To free a spindle's tool, two air pistons drive this rod against a drawbar, and cleaning air blows through it. Distances run rearward from the drawbar's end face, at rest.

- The drawbar turns when the rod rests: keep 1 mm clear. Stroke: 7.5 mm forward.
- Push: 5.5 kN on the drawbar's hardened face, 14.5 mm across with a 6 mm hexagon socket.
- Guide: a 16 mm bore with its own seal, at 12 to 23 mm.
- Pistons: aluminium, with 11 mm bores, together filling 30.5 to 74.5 mm. An M10 nut behind clamps them while the rod is held from the front. The front piston has return air ahead and release air behind.
- Tail: an 8 mm bore from 89.5 to 103 mm. Cleaning air at 6 bar enters at its end, apart from the release air.
- Inductive switch: at 5 mm, face 8.75 mm from the axis, range 1.5 mm on magnetic steel. It must sense the advanced rod, not the resting one.
- 300 a year.

One rod has to push, carry air and signal its position. I turn it from 420 stainless, then harden and grind it: this steel stands up to repeated blows on a hard drawbar and is magnetic, so the switch keeps its full range.

- **Nose:** 12 mm across and 6 mm long, then a step to 15.9 mm. At rest the switch faces the nose across 2.75 mm; when advanced it faces the step across 0.8 mm.
- **Contact:** at least 60 mm² is left round the sockets, so 5,500 N gives about 92 MPa.
- **Shoulder:** 29.5 mm behind the nose. It takes the pistons' push on about 70 mm², or 79 MPa on the aluminium.
- **Hexagon socket:** 6 mm, in the nose, to hold the rod while the nut is tightened.
- **Air passage:** 2.5 mm, from behind the socket to the rear end. It leaves 1.5 mm of wall under the tail's seal groove.
- **Seals:** one groove inside the front piston parts return and release air; the one on the tail keeps the cleaning air separate.

The model, in CadQuery:

```python
"""Push rod.

Its z runs rearward from its own front face, which rests 1 mm behind the drawbar's end face.
Names ending in _Z are places counted from the spindle's nose instead; there the drawbar's end face lies at 300.
"""

import math
import cadquery as cq

EDGE = 0.4  # chamfer on turned edges
SLIP = 0.05  # play of spigots and guides


def steps(*rows, bore=False):
    """Contour from rows of (diameter, end[, front chamfer, rear chamfer]), with its proud corners chamfered."""
    way, start, points = -1 if bore else 1, 0, []
    beside = [-1000 * way, *(row[0] for row in rows), -1000 * way]
    for k, (d, end, *chamfers) in enumerate(rows):
        front, rear = (max(0, min(c, way * (d - other) / 2)) for c, other in zip(chamfers or (EDGE, EDGE), beside[k::2]))
        points += [(d - 2 * way * front, start), (d, start + front), (d, end - rear), (d - 2 * way * rear, end)]
        start = end
    return list(dict.fromkeys((round(d, 3), round(z, 3)) for d, z in points))


def bores(*rows):
    return steps(*rows, bore=True)


CYLINDER_Z = 317
BAR_NUT_Z = 266
ROD_THREAD_D = 10
KEY, KEY_DEPTH = 6, 6  # hexagon sockets by which drawbar nut and push rod are held
DUCT_D = 2.5
RELIEF = 3
DRAW_STROKE = 6.5
CLEARANCE = 1
BAR_NUT_L = 34
PISTON_T = 16
BOSS_L = 1.5
PARTITION_T = 16.5
PUSH_D = 16
SHANK_D = 11
ROD_TAIL_D = 8
BASE_SPIGOT = 6
NUT_WELL = 14
STROKE, ROD_Z, ROD_L = DRAW_STROKE + CLEARANCE, BAR_NUT_Z + BAR_NUT_L + CLEARANCE, 101
ROD_NOSE_D, ROD_NOSE_L = 12, 6  # the step behind the nose covers the switch once the pistons have left home
PISTON_Z = CYLINDER_Z + BASE_SPIGOT + STROKE
HUB_Z, HUB_L = PISTON_Z + PISTON_T, BOSS_L + PARTITION_T + STROKE + 0.5
STOP_Z = HUB_Z + HUB_L + PISTON_T
ROD_NUT_Z = STOP_Z - NUT_WELL
ROD_SEAL_Z = 338
TAIL_SEAL_Z = 399.5
ROD = (steps((ROD_NOSE_D, ROD_NOSE_L), (PUSH_D - 0.1, PISTON_Z - ROD_Z, 0.6, EDGE), (SHANK_D - SLIP, ROD_NUT_Z - ROD_Z - 2, 0, 0.5),
             (ROD_THREAD_D, STOP_Z - ROD_Z, 0, 1.5), (ROD_TAIL_D - 0.1, ROD_L)), bores((KEY, KEY_DEPTH + 2, 0, 0), (DUCT_D, ROD_L, 0, 0)),
       [(SHANK_D - 2.4, ROD_SEAL_Z - ROD_Z, 2), (ROD_THREAD_D - 2.3, ROD_NUT_Z - ROD_Z - 2, RELIEF), (ROD_TAIL_D - 2.5, TAIL_SEAL_Z - ROD_Z, 2)])


def section(outside, inside):
    """Sketches the half section of a turned piece."""
    return cq.Workplane("XZ").polyline([(d / 2, z) for d, z in outside + inside[::-1]]).close()


def turned(outside, inside, grooves):
    part = section(outside, inside).revolve(360, (0, 0, 0), (0, 1, 0))
    for d, z, width in grooves:
        part = part.cut(cq.Workplane("XY", origin=(0, 0, z - width / 2)).circle(d).circle(d / 2).extrude(width))
    return part


# hexagon socket in the nose; the cleaning air leaves through it into the drawbar
socket = cq.Workplane("XY").polygon(6, (KEY + SLIP) / math.cos(math.pi / 6)).extrude(KEY_DEPTH)
rod = turned(*ROD).cut(socket)

result = rod
```
